On top of a robot's elbow, a 45 mm tool hose has to be held clear above the valves by two hinged clamps. The bracket stands on a machined pad with two M8 threads, 32 mm apart across the arm; the point midway between them is the datum. The clamps' seats lie 80.5 mm above the pad, centred 21 and 101 mm behind the datum and 70 mm to one side, each with two M5 screws 50 mm apart along the arm. Two M6 studs for earth leads are also needed. A snatch of the hose may load a clamp with 100 N. The air carries metal dust and coolant. Build rate: 300 a year.

Two levels joined by an upright can come from one sheet, so the bracket is laser cut from 4.76 mm stainless steel and bent twice by 90° into a C. It needs neither welding nor paint, and the earth studs find bare metal.

Both bends have a 5 mm inside radius. With 61 mm of straight upright between them, the shelf's top comes to 61 + 2 x 9.76 = 80.5 mm. The shelf runs back over the foot and widens to the side, where the clamps sit.

A 100 N load on the rear clamp acts 129 mm from the upright and bends it with 12.9 Nm. The upright is 122 mm wide, or 109 mm between its holes, so bending gives about 31 N/mm²; the clamps' sideways offset adds some twist. Of the four 6.6 mm holes in the upright, two take the earth studs.

The part in build123d (millimetres):

```python
"""Hose bracket, as it stands on the pad at Z = 0, with X forward along the arm. The datum between the M8 threads lies at (-21, 56, 0)."""

import math
from collections import namedtuple
from build123d import *

LEAD_IN = 0.5
CLEAR = {3: 3.4, 4: 4.5, 5: 5.5, 6: 6.6, 8: 9, 10: 11, 12: 13.5, 16: 17.5, 20: 22}
STOUT = 4.76


def polar(r, angle):
    return r * math.cos(math.radians(angle)), r * math.sin(math.radians(angle))


def grid(xs, ys):
    return [(x, y) for x in xs for y in ys]


TRACK_CORNER = 5.5
CLAMP_BOLTS = [(-25, 0), (25, 0)]


def wrap(circles, inset=0):
    """The face inside a band laid anticlockwise round circles (x, y, r); a negative radius is a hollow."""
    circles = [(Vector(x, y), r - inset) for x, y, r in circles]
    normals = [math.degrees(math.atan2((b - a).Y, (b - a).X) - math.acos((r - s) / (b - a).length))
               for (a, r), (b, s) in zip(circles, circles[1:] + circles[:1])]
    edges = []
    for k, (centre, r) in enumerate(circles):
        arrive, leave = normals[k - 1], normals[k]
        turn = (leave - arrive) % 360 if r > 0 else -((arrive - leave) % 360)
        after, s = circles[(k + 1) % len(circles)]
        edges.append(Edge.make_three_point_arc(*(centre + polar(r, arrive + turn * t) for t in (0, 0.5, 1))))
        edges.append(Edge.make_line(centre + polar(r, leave), after + polar(s, leave)))
    return Face(Wire(edges))


def sector(r, middle, half, width, corner=TRACK_CORNER):
    """The circles round a square-ended bar that is bent about the origin."""
    outer, inner = r + width / 2, r - width / 2
    centres = [math.hypot(outer - corner, corner), math.hypot(inner + corner, corner)]
    end = lambda way: [(*polar(at, middle + way * (half - math.degrees(math.asin(corner / at)))), corner) for at in centres[::way]]
    return [(0, 0, outer), *end(1), (0, 0, -inner), *end(-1)]


def prism(circles, z0, z1, plane=Plane.XY, draft=0):
    with BuildPart(mode=Mode.PRIVATE) as body:
        extrude(wrap(circles), z1 - z0, dir=(0, 0, 1), taper=draft)
    return plane.offset(z0).location * body.part


def spun(points, plane=Plane.XY):
    """A body of revolution about the plane's normal, from corners (r, z) or (r, z, radius)."""
    with BuildPart(mode=Mode.PRIVATE) as body:
        with BuildSketch(Plane.XZ) as half:
            Polygon(*[p[:2] for p in points], align=None)
            for r, z, radius in (p for p in points if len(p) == 3):
                fillet(half.vertices().sort_by_distance((r, z))[0], radius)
        revolve(axis=Axis.Z)
    return plane.location * body.part


def rod(d, z0, z1, plane=Plane.XY, bore=0, draft=0):
    return spun([(bore / 2, z0), (d / 2, z0), (d / 2 - abs(z1 - z0) * math.tan(math.radians(draft)), z1), (bore / 2, z1)], plane)


def block(x0, x1, y0, y1, z0, z1, edge=0):
    box = Solid.make_box(x1 - x0, y1 - y0, z1 - z0, Plane((x0, y0, z0)))
    return box.chamfer(edge, None, box.edges()) if edge else box


def pilot_drill(cut):
    """Diameter and full depth of the drill that opens a hole."""
    if cut.kind == "tap":
        return round(cut.d - cut.pitch, 1), cut.depth + 2 * cut.pitch
    if cut.kind == "ream":
        return round(cut.d - (0.2 if cut.d <= 13 else 0.5), 1), cut.depth + cut.cored
    return cut.d, cut.depth


def cutters(cut):
    """What a feature takes away."""
    r, top = cut.d / 2, cut.above
    if cut.kind == "skim":
        (x0, y0), (x1, y1) = cut.spots
        return [cut.plane.location * block(x0, x1, y0, y1, 0, top)]
    if cut.kind == "spigot":
        return [rod(cut.d, 0, top, cut.plane, cut.cored)]
    if cut.kind == "back":
        return [rod(cut.d, -cut.depth - top, -cut.depth, cut.plane, cut.cored)]
    if cut.kind in ("groove", "trench"):
        return [rod(cut.d, -cut.depth, top - cut.depth, cut.plane, cut.cored * (cut.kind == "trench"))]
    if cut.kind == "slot":
        return [prism([(*end, r) for end in cut.spots], -cut.depth, 0, cut.plane)]
    if cut.kind == "track":
        return [prism(sector(*cut.spots, cut.d), -cut.depth, 0, cut.plane)]
    side = [(r + LEAD_IN, 0), (r, -LEAD_IN), (r, -cut.depth)] if cut.kind == "seat" else [(r, top), (r, -cut.depth)]
    floor = -cut.depth
    if cut.kind in ("drill", "ream", "tap"):
        d, depth = pilot_drill(cut)
        side += [(d / 2, -cut.depth), (d / 2, -depth)] * (cut.kind != "drill")
        floor = -depth - d / 2 / math.tan(math.radians(59))
    tool = spun([(0, top), *dict.fromkeys(side), (0, floor)])
    return [cut.plane.location * Pos(*spot) * tool for spot in cut.spots]


def machine(*cuts):
    """Takes the features off the part that is being built."""
    holes = ("drill", "ream", "tap")
    for stage in ([c for c in cuts if c.kind not in holes], [c for c in cuts if c.kind in holes]):
        if stage:
            add([tool for cut in stage for tool in cutters(cut)], mode=Mode.SUBTRACT)


Sheet = namedtuple("Sheet", "thick outline holes bends", defaults=((),))


def k_factor(thick, radius):
    return 0.38 if radius <= thick else 0.43 if radius <= 3 * thick else 0.5


def legs(thick, bends):
    """For each bend: where it starts and ends in the flat, and the frame of the leg that follows it."""
    x, frame, out = 0, Location(), []
    for angle, radius, straight in bends:
        end = x + math.radians(abs(angle)) * (radius + k_factor(thick, radius) * thick)
        lift = thick + radius if angle > 0 else -radius
        frame = frame * Pos(0, 0, lift) * Rot(0, -angle, 0) * Pos(0, 0, -lift)
        out.append((x, end, frame))
        x, frame = end + straight, frame * Pos(straight, 0, 0)
    return out


def blank(sheet):
    with BuildSketch(mode=Mode.PRIVATE) as flat:
        add(wrap(sheet.outline)) if len(sheet.outline) > 1 else Circle(sheet.outline[0][2])
        for d, spots in sheet.holes:
            with Locations(*spots):
                RectangleRounded(*d, mode=Mode.SUBTRACT) if isinstance(d, tuple) else Circle(d / 2, mode=Mode.SUBTRACT)
    return flat.sketch


BRACKET_BOLTS = grid([232], (40, 72))
BRACKET_BENDS = [(90, 5, 61), (90, 5, 160)]
SHELF_AT = legs(STOUT, BRACKET_BENDS)[1][1]
SHELF_CLAMPS = [(42, -14), (122, -14)]
BRACKET_X, BRACKET_STUDS, BRACKET_STUD_Y = 253, 30, (52, 106)
HOSE_BRACKET = Sheet(STOUT, [(-32, 28, 6), (SHELF_AT + 2, 19, -3), (SHELF_AT + 11, -44, 6), (SHELF_AT + 156, -44, 6), (SHELF_AT + 156, 50, 6), (SHELF_AT + 24, 138, 6), (-32, 138, 6)],
                     [(CLEAR[8], [(x - BRACKET_X, y) for x, y in BRACKET_BOLTS]), (CLEAR[6], grid((BRACKET_STUDS, 54), BRACKET_STUD_Y)),
                      (CLEAR[5], [(SHELF_AT + x + u, y) for x, y in SHELF_CLAMPS for u, _ in CLAMP_BOLTS])], BRACKET_BENDS)
sheet = HOSE_BRACKET
cuts = ()

t = sheet.thick
flat = Solid.extrude(blank(sheet).face(), (0, 0, t))
with BuildPart() as part:
    place, since = Location(), -2000
    for (angle, radius, _), (start, end, frame) in zip(sheet.bends, legs(t, sheet.bends)):
        leg = flat & block(since, start, -999, 999, -1, t + 1)
        hinge = Axis((start, 0, t + radius if angle > 0 else -radius), (0, -angle, 0))
        add([place * leg, place * Solid.revolve(leg.faces().sort_by(Axis.X)[-1], abs(angle), hinge)])
        place, since = frame * Pos(-end, 0, 0), end
    add(place * (flat & block(since, 2000, -999, 999, -1, t + 1)))
    machine(*cuts)

result = part.part
```
